- Closes the gearbox that drives a robot vacuum's brush roller, and carries the outer ends of its shafts.
- Datum: roller axis (0, 0) and the gearcase's joint face, z 0, outward positive.
- Output gear: acetal journal 5 mm across, reaching z 2.2; the gear's face is at z −0.9. It turns at 1,300 rpm. A jam gives 0.3 N m at a pitch radius of 8.4 mm, and about 60% of the tooth force comes to this end.
- Two steel pins, 2.5 mm across, end at z 1.3: at (−13.25, 18.92) with a gear face at z −0.9, and at (1.23, 31.07) with one at z −0.5.
- The gearcase's rim follows circles round (0, 0) R12, both pins R18.3, and (−17.38, 34.35) R14.4.
- Screws of 2.2 mm at (19.5, 20), (−31, 11), (−14, −5.5).
- Nearest wall outside: z 4.4.
- Hair and fine dust. 50,000 a year.

With only 4.4 mm outside the joint, the cover has to be a flat plate that is also the bearing. I mould it in PA6, which runs well against the acetal journal, 2.2 mm thick and with the outline of the gearcase.

A jam puts 0.3 / 0.0084 = 36 N on the tooth, so about 22 N comes here. A boss 8 mm across reaches 0.8 mm inward and lengthens the 5.15 mm bore to 3 mm. The pressure is then 22 / (5 × 3) = 1.5 MPa, and only in a jam.

The pins sit in blind holes 1.4 mm deep in the plate, so they can't work outward and no dust enters beside them. Low bosses round them stop 0.1 mm from the gears and limit their end play.

Three clearance holes of 2.5 mm take the screws. Everything opens along one pull, and the mould needs no side core.

The part in OpenSCAD (millimetres):

```openscad
// Roller cover. Heights count from the gearcase's underside, so the joint face (the brief's z 0) is at z 11.8.

$fn = 96;

WALL = 2.2;
DRAFT = 1;  // degrees: usual, and on deep walls
STEEP = 0.5;
CLEAR = 2.5;
LEVEL_2 = [6.9, 10.9];
FIRST_TOP = 11.3;
CASE_H = 17.8;
ROLLER_CASE_H = 11.8;
GEAR_PIN_D = 2.5;
CLUSTER_R = 18.3;
NOSE_CASE_R = 14.4;
ROLLER_AXES = [[0, 0], [-13.25, 18.92], [1.23, 31.07], [-17.38, 34.35]];
ROLLER_LUGS = [[19.5, 20], [-31, 11], [-14, -5.5]];
eps = 0.01;

// The outline of a belt round circles [centre, r].
module belt(circles) {
    hull()
        for (c = circles)
            translate(c[0]) circle(c[1], $fn = 192);
}

module discs(d, places) {
    for (at = places)
        translate(at) circle(d = d);
}

// A boss under the plate that has diameter d at start and narrows down toward end by the draft.
module boss(d, at, start, end, draft = DRAFT) {
    translate([at[0], at[1], end])
        cylinder(h = start - end + eps,
                 r1 = d / 2 - (start - end) * tan(draft),
                 r2 = d / 2 + eps * tan(draft));
}

// A blind pin hole that has diameter d at its roof and widens down to z 0.
module pin_hole(d, at, roof) {
    translate(at)
        cylinder(h = roof, r1 = d / 2 + roof * tan(STEEP), r2 = d / 2);
}

ROLLER_CIRCLES = [
    [ROLLER_AXES[0], 12],
    [ROLLER_AXES[2], CLUSTER_R],
    [ROLLER_AXES[3], NOSE_CASE_R],
    [ROLLER_AXES[1], CLUSTER_R]
];

difference() {
    union() {
        translate([0, 0, ROLLER_CASE_H])
            linear_extrude(WALL) {
                belt(ROLLER_CIRCLES);
                discs(6, ROLLER_LUGS);
            }
        boss(5.4, ROLLER_AXES[2], ROLLER_CASE_H, FIRST_TOP + 0.1);
        boss(8, ROLLER_AXES[0], ROLLER_CASE_H, LEVEL_2[1] + 0.1, 0);
        boss(5.4, ROLLER_AXES[1], ROLLER_CASE_H, LEVEL_2[1] + 0.1, 0);
    }

    for (i = [1, 2])
        pin_hole(GEAR_PIN_D + 0.05, ROLLER_AXES[i], ROLLER_CASE_H + 1.4);

    translate([0, 0, ROLLER_CASE_H - eps])
        linear_extrude(WALL + 2 * eps)
            discs(CLEAR, ROLLER_LUGS);

    cylinder(h = CASE_H, d = 5.15);
}
```
